- Drives a small radio-controlled submarine from its right-hand motor. One a year.
- Pushed on a knurled brass pin, 3 mm in diameter and 5 mm long, which stands on a shoulder 6 mm across. Nothing else holds it.
- Turns clockwise, seen from behind, when the boat goes ahead; it must also pull well astern.
- The motor gives 1.4 mN·m at about 5,000 rpm in water, and 3 mN·m when stalled.
- The nearest fitting on the hull passes 12.8 mm from the shaft's axis.
- Pupils' fingers and pool walls will touch it, so no knife edges.

Clockwise from behind means a right-handed screw. The nearest fitting allows a radius of 12.8 mm; I take 11, which leaves 1.8 mm for a bent shaft. Three blades are printed in one piece with the hub, in nylon, which gives way a little when it hits a wall.

The pitch is 20 mm, so the blades stand at 28° to the plane of rotation at a radius of 6 mm. Their sections are plain ellipses, the same at both edges, because the boat runs astern as often as ahead. Chords grow from 4.5 mm at the root to 7.6 and shrink to 2 at the tip. Thickness falls from 2.5 mm to 0.9, which leaves the tips blunt enough for fingers.

The hub is 5.6 mm across, just under the shoulder's 6, and 10.5 mm long with a tapered tail. Its bore is drilled to 2.9 mm, so the knurl bites by 0.1, and is 5.5 mm deep, so the hub seats on the shoulder.

The part in CadQuery (millimetres):

```python
"""Starboard propeller."""

from math import atan, degrees, pi, radians, tan
import cadquery as cq

ADAPTOR_PIN = 3
ADAPTOR_PIN_L = 5
HUB_D, HUB_L, BLADES, BLADE_Z, BLADE_PITCH = 5.6, 10.5, 3, 3.5, 20
BLADE_ROWS = ((2, 4.5, 2.5), (4, 6.4, 2), (6, 7.6, 1.6), (8, 7.4, 1.3), (9.8, 5.4, 1.1), (11, 2, 0.9))  # radius, chord, thickness

HUB_BORE, HUB_DEPTH = ADAPTOR_PIN - 0.1, ADAPTOR_PIN_L + 0.5  # the pin is knurled


def make_port_propeller():
    rows = [
        cq.Workplane("YZ", origin=(r, 0, BLADE_Z))
        .ellipse(chord / 2, thick / 2, rotation_angle=-degrees(atan(BLADE_PITCH / (2 * pi * r))))
        .val()
        for r, chord, thick in BLADE_ROWS
    ]
    blade = cq.Workplane(obj=cq.Solid.makeLoft(rows))

    screw = (
        cq.Workplane("XZ")
        .lineTo(HUB_D / 2, 0)
        .lineTo(HUB_D / 2, HUB_L - 4)
        .radiusArc((1, HUB_L), -7)
        .lineTo(0, HUB_L)
        .close()
        .revolve(360, (0, 0, 0), (0, 1, 0))
    )
    for i in range(BLADES):
        screw = screw.union(blade.rotate((0, 0, 0), (0, 0, 1), i * 360 / BLADES))

    r = HUB_BORE / 2
    hole = (
        cq.Workplane("XZ")
        .polyline([(0, -0.5), (r, -0.5), (r, HUB_DEPTH), (0, HUB_DEPTH + r / tan(radians(59)))])
        .close()
        .revolve(360, (0, 0, 0), (0, 1, 0))
    )
    return screw.cut(hole)


result = make_port_propeller().mirror("XZ")  # of the other hand
```
